- Guides a power cord out of one half of a folding pole joint, so that folding doesn't kink or chafe it. The facing half has its own guide.
- Datum: the inner floor of the joint's tube socket. The floor is 4 mm thick with a 24 mm hole; its far side is the parting face, which nothing may pass.
- Above the floor stands a tube of 31 mm bore. Rivet tails cross it from 8 mm up.
- Cord: 4 mm thick, bent no tighter than 12 mm radius at its centre. Its 10 mm end plug must pass.
- One joint folds 90 degrees, the other 167, about a pin in the plane of the parting face, 32 mm from the hole's axis. Round the pin is a knuckle of 11 mm radius. The cord bends toward it, and in the second joint a tight cord comes to lie on it. Each guide sees half of what the knuckle leaves.
- Outdoors, damp, folded by hand daily.
- 800 a year.

The shape is a trumpet, flared toward the parting face. The throat is 12 mm, so the 10 mm plug passes. The flare has a 10 mm radius; with half the cord's thickness added, the cord's centre bends at exactly 12 mm.

A full quarter-turn flare would end 16 mm from the axis, and the hole's radius is only 12. So the flare stops after 60 degrees, at 11 mm. That covers the 45 degrees of the first joint. In the second, the knuckle helps. Its centre lies 16 mm further out than the flare's and 8.9 mm lower, so 18.3 mm away. A tight cord over both leaves the flare at 90 - atan(8.9 / 16) - asin((11 - 10) / 18.3) = 58 degrees, just within the 60. The other 51 degrees bend over the knuckle, at 13 mm radius. Whether the cord has the slack to go round it needs a trial.

The mouth stops 0.2 mm short of the parting face. A 28 mm flange rests on the floor inside the tube and gives the adhesive a land. The top ends 6.4 mm up, below the rivet tails, with its inner edge rounded outward for the cord.

Printed PA12 needs no mould for this curve. Tumbling smooths the grain that would wear the cord.

The model, in build123d:

```python
"""Fold bush."""

import functools
import math
from build123d import *

FIT = 0.1
POLE_FIT = 0.2
FOLD_FLOOR = 4
FOLD_WAY = 24
TRUMPET_THROAT, TRUMPET_R, TRUMPET_ANGLE, TRUMPET_FLANGE = 12, 10, 60, 28  # the 4 mm cord bends over it at three diameters' radius
piece = functools.cache


@piece
def make_fold_bush():
    """On the floor of a fold half's socket, its trumpet toward the parting face; the cord's plugs pass its throat."""
    throat, seat, flange, end = TRUMPET_THROAT / 2, (FOLD_WAY - POLE_FIT) / 2, TRUMPET_FLANGE / 2, 2 * FIT - FOLD_FLOOR
    waist = end + TRUMPET_R * math.sin(math.radians(TRUMPET_ANGLE))
    top = waist + 1.5
    with BuildPart() as bush:
        with BuildSketch(Plane.XZ):
            with BuildLine():
                flare = CenterArc((throat + TRUMPET_R, waist), TRUMPET_R, 180, TRUMPET_ANGLE)
                lead = TangentArc(flare @ 0, (throat + 1.5, top), tangent=(0, 1))
                Polyline(lead @ 1, (throat + 3, top), (flange, 1.5), (flange, 0), (seat, 0), (seat, end), flare @ 1)
            make_face()
        revolve(axis=Axis.Z)
    return bush.part


result = make_fold_bush()
```
